A plastic wall roller on a scrubber's squeegee bar needs a fixed pin to turn on, and something to keep it from lifting off. Heights count from the bar's flat top.

- Roller bore 12.3; its hub is 23.0 long. The recess above the hub is Ø20 and 7 deep.
- An M8 × 35 button-head screw, head Ø14 × 4.4, goes down through the middle into a tapped hole, 10 deep, in the bar. It must not stand above the roller's top.
- The roller must stay free to turn with the screw fully tight.
- Side load 500 N, 20 above the bar.
- Wet and gritty, never greased.
- Two per machine make 800 a year.

If the screw clamped the roller directly, it would either lock it or work loose. So this is a shouldered sleeve: the screw clamps the sleeve to the bar, and the roller runs on the outside.

The sleeve is 12 mm in diameter and 23.6 mm long under its head, 0.6 mm more than the hub, so the roller stays free at any torque. The head is 18 × 2 mm. It keeps the roller on and fits the 20 mm recess with the screw's head on top.

An 8.4 mm bore clears the screw and leaves a 1.8 mm wall. Under 500 N at 20 mm the foot sees 10 N m, or 78 MPa on the sleeve alone. The screw reaches 9.4 mm into the bar.

Stainless 303 resists the water and turns cleanly from bar in one set-up.

CAD program (FreeCAD, mm):

```python
"""Roller axle."""

import FreeCAD as App
import Part
from FreeCAD import Vector

ROLLER_AXLE = (12, 23.6)


def spun(profile):
    """Revolves (radius, height) about the z axis."""
    points = [Vector(x, 0, z) for x, z in profile]
    face = Part.Face(Part.makePolygon(points + points[:1]))
    return face.revolve(Vector(0, 0, 0), Vector(0, 0, 1), 360)


r, length = ROLLER_AXLE[0] / 2, ROLLER_AXLE[1]
axle = spun([(4.2, 0), (r - 0.4, 0), (r, 0.4), (r, length), (8.7, length), (9, length + 0.3), (9, length + 1.7), (8.7, length + 2), (4.2, length + 2)])

result = axle
Part.show(result)
```
